- Joins a small motor's magnet ring to its shaft, and lets cooling air through.
- Datum: the face that rests on the steel ring's top edge, z up.
- Ring: 9.5 mm bore, 10.4 outside.
- Shaft: 1.0 mm, pressed in.
- Twelve magnets, each 21 degrees wide, between radii 4.15 and 4.73 mm. Their tops belong at z -0.55, evenly spaced.
- A thrust washer's face is at z -0.5 and needs 0.05 mm of play.
- Fixed coils reach z -0.05 within 3.6 mm of the axis. The stator's rim, radius 4.0, reaches z -0.6.
- The propeller seats at z 1.3.
- 2.3 mN m at 37,000 rpm; balance matters.
- 120,000 a year, for indoor use.

Balance comes first, so the spigot and shaft bore are turned in one chucking. The material is 7075-T6, light and strong enough for slim spokes. Windows and notches are milled, and the bore is reamed to size.

The hub runs from z -0.45 to 1.3, which is all the height between washer and propeller. Its bore is 0.99 mm, and retaining compound backs the press: 2.3 mN m at 0.5 mm radius is 4.6 N over 5.5 mm², or 0.8 MPa.

The spigot is 9.54 mm across, 0.04 tight in the ring, and 0.9 long. Twelve notches in its end stop the magnets at their height and space them, so no separate jig has to.

The web's underside is recessed to z 0.15, which clears the coils by 0.2 mm, or 0.15 with the play taken up. Three twin spokes, each bar 0.45 mm wide, leave the rest open to air.

The part in build123d (millimetres):

```python
"""Bell top. Spoked top of the bell; z = 0 is the shoulder that sits on the can."""

from build123d import *

LEAD_IN = 0.1                   # chamfers on the motor's small parts
STACK_Z = 6.5
STACK_H = 2.0
TUBE_TOP = 8.0
FLANGE_T = 0.3
WASHER_T = 0.3
END_PLAY = (0.05, 0.15)  # over the upper washer and over the lower one, with the magnets centred on the stator
BELL_BORE = 0.99
CAN_D = 10.4
CAN_Z = 5.8
CAN_H = 3.3
POLES = 12
MAGNET_ARC = 21
MAGNET_H = 2.1
SPIGOT_D, SPIGOT_L, RECESS_D, BELL_RECESS = 9.54, 0.9, 8.9, 0.15
NOTCH_W, NOTCH_ARC = 0.8, MAGNET_ARC - 8  # notches in the spigot's end, which space the magnets
BELL_RIM, BELL_SHOULDER, BELL_CROWN, BELL_HUB_D, BELL_HUB_TOP = 0.4, 0.6, 0.8, 2.6, 1.3  # heights over the can
WINDOW_R, SPOKE_W, SLIT_W, WINDOW_CORNER = (1.6, 4.4), 0.45, 0.85, 0.45
BELL_Z = CAN_Z + CAN_H
UPPER_WASHER_Z = TUBE_TOP + FLANGE_T
BELL_HUB_UNDER = UPPER_WASHER_Z + WASHER_T + END_PLAY[0] - BELL_Z
MAGNET_Z = STACK_Z + (STACK_H - MAGNET_H) / 2
NOTCH_FLOOR = MAGNET_Z + MAGNET_H - BELL_Z


def turned(*points):
    """Half section of a round piece, from (radius, height) corners."""
    with BuildSketch(Plane.XZ) as section:
        Polygon(*points, align=None)
    return section.sketch


def bell_windows():
    """Three wide windows, and a slit in each of the three twin spokes."""
    inner, outer = WINDOW_R
    with BuildSketch() as windows:
        Circle(outer)
        Circle(inner, mode=Mode.SUBTRACT)
        with PolarLocations(outer / 2 + 0.5, 3):
            Rectangle(outer, SLIT_W + 2 * SPOKE_W, mode=Mode.SUBTRACT)
        fillet(windows.vertices(), WINDOW_CORNER)
        with PolarLocations((inner + outer) / 2, 3):
            SlotOverall(outer - inner, SLIT_W)
    return windows.sketch


with BuildPart() as bell:
    revolve(turned((BELL_BORE / 2, BELL_HUB_UNDER), (BELL_HUB_D / 2, BELL_HUB_UNDER), (BELL_HUB_D / 2, BELL_RECESS), (RECESS_D / 2, BELL_RECESS),
                   (RECESS_D / 2, -SPIGOT_L), (SPIGOT_D / 2 - LEAD_IN, -SPIGOT_L), (SPIGOT_D / 2, LEAD_IN - SPIGOT_L), (SPIGOT_D / 2, 0),
                   (CAN_D / 2, 0), (CAN_D / 2, BELL_RIM - 0.1), (CAN_D / 2 - 0.1, BELL_RIM), (RECESS_D / 2 + 0.1, BELL_SHOULDER),
                   (BELL_HUB_D / 2, BELL_CROWN), (BELL_HUB_D / 2, BELL_HUB_TOP), (BELL_BORE / 2, BELL_HUB_TOP)))
    extrude(bell_windows(), BELL_HUB_TOP, both=True, mode=Mode.SUBTRACT)
    with BuildSketch(Plane.XY.offset(NOTCH_FLOOR)):
        with PolarLocations(0, POLES):
            SlotArc(Edge.make_circle((RECESS_D + SPIGOT_D) / 4, start_angle=-NOTCH_ARC / 2, end_angle=NOTCH_ARC / 2), NOTCH_W)
    extrude(amount=SPIGOT_L, dir=(0, 0, -1), mode=Mode.SUBTRACT)

result = bell.part
```
